Hydrogen runs along a fuel cell stack through a slot near each end of every plate, and has to cross the open air layer between the plates without leaking. Seen from the plate's centre, the slot is 6 mm wide and 72 mm high with its middle at 116 mm; the plate ends at 124 mm and is 84 mm high. A metal air fin fills the layer up to 108.1 mm and keeps it 2.0 mm thick once the stack is clamped. The gas is at 0.5 bar, 0.9 bar at the most; with one piece at each end of 73 layers, 50 stacks a year take 7,300.

The piece has to be a frame round the slot, a little thicker than the gap it closes. I cut it from 2.3 mm silicone sheet; clamping presses it to the fin's 2.0 mm, a squeeze of 13%.

It is 15.5 mm wide and as high as the plate. That puts its outer edge flush with the plate's and its inner edge 0.4 mm from the fin. Round the slot remain 4.5 mm toward the fin, 5 mm outside and 6 mm at the ends. At 0.9 bar the gas pushes on the long outer wall with 0.09 MPa x 72 x 2 mm = 13 N, which the clamped faces hold by friction.

A steel-rule die cuts outline and slot in one stroke, cheap enough for 7,300 a year. The sheet has an adhesive back, so each seal stays put while the next layers go on.

The model, in CadQuery:

```python
"""Manifold seal. Carries a manifold across the air's layer, at one end of the fin.

The origin is the slot's middle, 116 mm from the plate's centre, and X points to the plate's near end."""

import cadquery as cq

CELL = (248, 84)
SEAL_T = 2.3
SEAL_W = 15.5
MANIFOLD_X, MANIFOLD, CELL_CORNER = 116, (72, 6), 3

SEAL_X = (CELL[0] - SEAL_W) / 2 - MANIFOLD_X

result = (
    cq.Workplane("XY")
    .center(SEAL_X, 0)
    .rect(SEAL_W, CELL[1])
    .extrude(SEAL_T)
    .edges("|Z")
    .fillet(CELL_CORNER)
    .cut(cq.Workplane("XY").slot2D(*MANIFOLD, angle=90).extrude(SEAL_T))
)
```
